- Closes the neck of a cell culture flask gas-tight. Backed off one turn, it must let gas pass and stay on.
- All depths run down the neck's axis from its lip.
- Neck: rigid polystyrene, 15.8 mm outside, bore 13.6 mm with a 30° lead-in 0.5 deep.
- Neck thread: 17.7 × 2.5 mm, round, right hand, one start, two turns, from 2.0 to 8.5 deep, cut by two gas slots.
- The flask's edge lies 12.4 deep at 10.2 mm radius. In a stack, the next cap's axis is 23.6 mm away.
- Turned by a gloved hand, closed at 0.5 N·m; holds 0.2 bar and takes a 50 N sideways knock.
- Touches culture medium; 4 to 60 °C; gamma sterilised; used once.
- Price rules out a second piece.
- 2,000,000 a year.

With no second piece allowed, the cap itself must be the seal. HDPE is softer than the polystyrene neck, so a plug moulded in one with the cap can give way and press back.

The plug's bead is 13.78 mm across, a squeeze of 0.18 mm, and sits 1.8 mm below the ceiling. It starts to leave the bore after 1.3 mm of lift, about half a turn, and is free well before one full turn. The ceiling lands on the lip as the stop. A ring groove in the top makes the plug hollow, with a wall of about 1.1 mm at the bead, so that it can flex and cools evenly.

The skirt ends 12.1 mm below the lip, 0.3 mm short of the flask's edge. The band, 21.4 mm across, leaves room for the next cap. Thirty-six ribs give grip.

The cap is injection moulded on a threaded core that unscrews. Six notches in the mouth hold the cap meanwhile.

The part in CadQuery (millimetres):

```python
"""Cap. Heights run up from its open edge. The neck's lip meets the ceiling at 12.1, so a depth below the lip is 12.1 less the height."""

import cadquery as cq
from math import radians, tan

EDGE_R = 0.3
RIB_DRAFT = 5
BORE_D = 13.6  # the neck's bore, which is reamed and has no draft
THREAD_D = 17.7
PITCH = 2.5
TURNS = 2
RIDGE_W = 1.5
THREAD_START = 2
THREAD_L = TURNS * PITCH + RIDGE_W
CAP_H, CAP_D, CAP_DRAFT, CAP_R = 13.5, 20.6, 0.5, 0.5
BAND_D, BAND_H, BAND_TAPER = 21.4, 1.6, 0.2
GRIPS, GRIP_D, GRIP_END, GRIP_NOSE = 36, 0.7, 0.7, 0.8
GROOVE_D, DISC_D, DISC_SINK = 12, 9.2, 1.7
CAP_T, WEB_T, SKIRT_BORE, CORE_DRAFT, GROOVE_DEPTH, GROOVE_DRAFT = 1.4, 1, 18.4, 2, 4.6, 4
MOUTH_H, NOTCHES, NOTCH_W, NOTCH_L, NOTCH_H = 0.7, 6, 1.2, 0.6, 0.5  # notches in the mouth's bevel hold the cap while its core unscrews
PLUG_SQUEEZE, PLUG_PLAY, BEAD_DEPTH, BEAD_RAMP, NOSE_D = 0.18, 0.05, 1.8, 1.2, 13
CEILING = CAP_H - CAP_T


def slope(angle):
    return tan(radians(angle))


def grip_rib():
    """One of the cap's half-round ribs. It starts inside the band and ends in a rounded nose."""
    length = CAP_H - GRIP_END - BAND_H
    return (
        cq.Workplane("XZ")
        .moveTo(0, length)
        .lineTo(0, -EDGE_R)
        .lineTo(GRIP_D / 2, -EDGE_R)
        .lineTo(GRIP_D / 2 - (length - GRIP_NOSE) * slope(CAP_DRAFT), length - GRIP_NOSE)
        .tangentArcPoint((0, length), relative=False)
        .close()
        .revolve(360, (0, 0), (0, 1))
    )


r, band, thread, skirt = CAP_D / 2, BAND_D / 2, THREAD_D / 2, SKIRT_BORE / 2
groove, disc, bead, root = GROOVE_D / 2, DISC_D / 2, (BORE_D + PLUG_SQUEEZE) / 2, BORE_D / 2 - PLUG_PLAY
thread_end, disc_top, trough = CEILING - THREAD_START - THREAD_L, CAP_H - DISC_SINK, CAP_H - GROOVE_DEPTH
hollow, web, crest, lean = disc_top - WEB_T, trough - WEB_T, CEILING - BEAD_DEPTH, slope(CORE_DRAFT)

points = [
    # Band and skirt
    (skirt, MOUTH_H), (skirt + EDGE_R, 0), (band - BAND_TAPER, 0), (band, BAND_H), (r, BAND_H), (r - (CAP_H - BAND_H) * slope(CAP_DRAFT), CAP_H),
    # The ring groove and the sunken disc
    (groove, CAP_H), (groove - GROOVE_DEPTH * slope(GROOVE_DRAFT), trough),
    (disc + (disc_top - trough) * lean, trough), (disc, disc_top), (0, disc_top),
    # The hollow under the disc, and the web under the groove
    (0, hollow), (disc - WEB_T, hollow), (disc - WEB_T + (hollow - web) * lean, web),
    # The plug's nose, its bead, and its root, which stays clear of the bore
    (NOSE_D / 2, web), (NOSE_D / 2 + PLUG_PLAY, crest - BEAD_RAMP), (bead, crest), (root, crest + BEAD_RAMP), (root, CEILING),
    # The ceiling, which stops on the neck's lip, the thread and its lead-in
    (thread, CEILING), (thread, thread_end), (skirt - (thread_end - MOUTH_H) * lean, thread_end - EDGE_R),
]
section = cq.Sketch().polygon([*points, points[0]])
for heights, radius in (((CEILING, disc_top, hollow, trough, 0), EDGE_R), ((CAP_H, web), CAP_R)):
    section = (
        section.reset()
        .vertices()
        .filter(lambda v: v.X > 1e-6 and any(abs(v.Y - z) < 1e-6 for z in heights))
        .fillet(radius)
    )
section.reset()
cap = cq.Workplane("XZ").placeSketch(section).revolve(360, (0, 0), (0, 1))

rib = grip_rib().rotate((0, 0, 0), (0, 0, 1), 180).rotate((0, 0, 0), (0, 1, 0), -CAP_DRAFT).val()
ribs = (
    cq.Workplane("XY", origin=(0, 0, BAND_H))
    .polarArray(r, 0, 360, GRIPS)
    .eachpoint(lambda loc: rib.moved(loc), True)
)
cap = cap.union(ribs)

notches = (
    cq.Workplane("XY")
    .polarArray(skirt, 0, 360, NOTCHES)
    .rect(2 * NOTCH_L, NOTCH_W)
    .extrude(NOTCH_H, taper=RIB_DRAFT)
)
result = cap.cut(notches)
```
